- Edge of the hinged lid over a cleaning robot's equipment bay; it stiffens the lid's top sheet and presses on the seal.
- Datum: lid centre, underside of the top sheet. The top is 2 mm aluminium, 376 wide and 604 long, with 40 mm corners.
- The seal's pressed surface lies 25 mm below the top's underside, all round.
- Two hinges on the front edge: M4 screws at 75 and 105 mm to each side of the middle, 12.5 mm down.
- A hose arm on the top sheet brings in 50 N x 0.854 m = 43 N m, which passes through the edge to the hinges, and through the top sheet to the latch, which sits in it.
- Rain and spray must stay out.
- 300 lids a year.

A closed frame 604 mm long is awkward to bend from one strip, so I split it at the middle of the front and the rear. Each half is a 2 mm strip, 25 mm high and about 943 mm long, with two corners rolled to 38 mm inside radius. That matches the top sheet's 40 mm corners outside.

The hinge holes sit at mid-height. Turned over, the same piece therefore serves as the other half, and one part number makes the whole frame.

It is 5052, which welds well and stands the weather, and is laser-cut flat with its holes. The seam to the top has to run all round, both to keep water out and to make top and rim one stiff shell. The two butt joints between the halves are welded over their full 25 mm for the same reasons, and dressed flush where they press on the seal. The 2 mm wall is light for the hose's 43 N m where the hinges take it, so I would load-test a finished lid before I settle on it.

The model, in CadQuery:

```python
"""Lid rim. Half of the rim; the other half is the same piece turned over.

The origin is the lid's centre at the rim's mid-height, 12.5 below the underside of the top sheet.
"""

import cadquery as cq

ENDS = (-1, 1)                        # front (-y), rear (+y)
SHEET = 2                             # thickness of the strip
CLEAR = {3: 3.4, 4: 4.5, 5: 5.5, 6: 6.6, 8: 9.0}
BODY_HALF = 302                       # half the length
LID_W = 376
LID_R = 40
RIM_H = 25
HINGE_X = 90
HINGE_HOLE_X = 15
RIM_HOLE_XS = [HINGE_X + e * HINGE_HOLE_X for e in ENDS]


def half_lid(inset):
    """The +x half of the lid's outline as a block, its sides moved in by inset."""
    return (
        cq.Workplane("XY")
        .box(LID_W / 2 - inset, 2 * (BODY_HALF - inset), RIM_H, centered=(False, True, True))
        .edges("|Z and >X")
        .fillet(LID_R - inset)
    )


rim = half_lid(0).cut(half_lid(SHEET))      # two halves that meet in front and behind

holes = (
    cq.Workplane("XZ", origin=(0, -BODY_HALF, 0))
    .pushPoints([(x, 0) for x in RIM_HOLE_XS])
    .circle(CLEAR[4] / 2)
    .extrude(-SHEET)
)

result = rim.cut(holes)
```
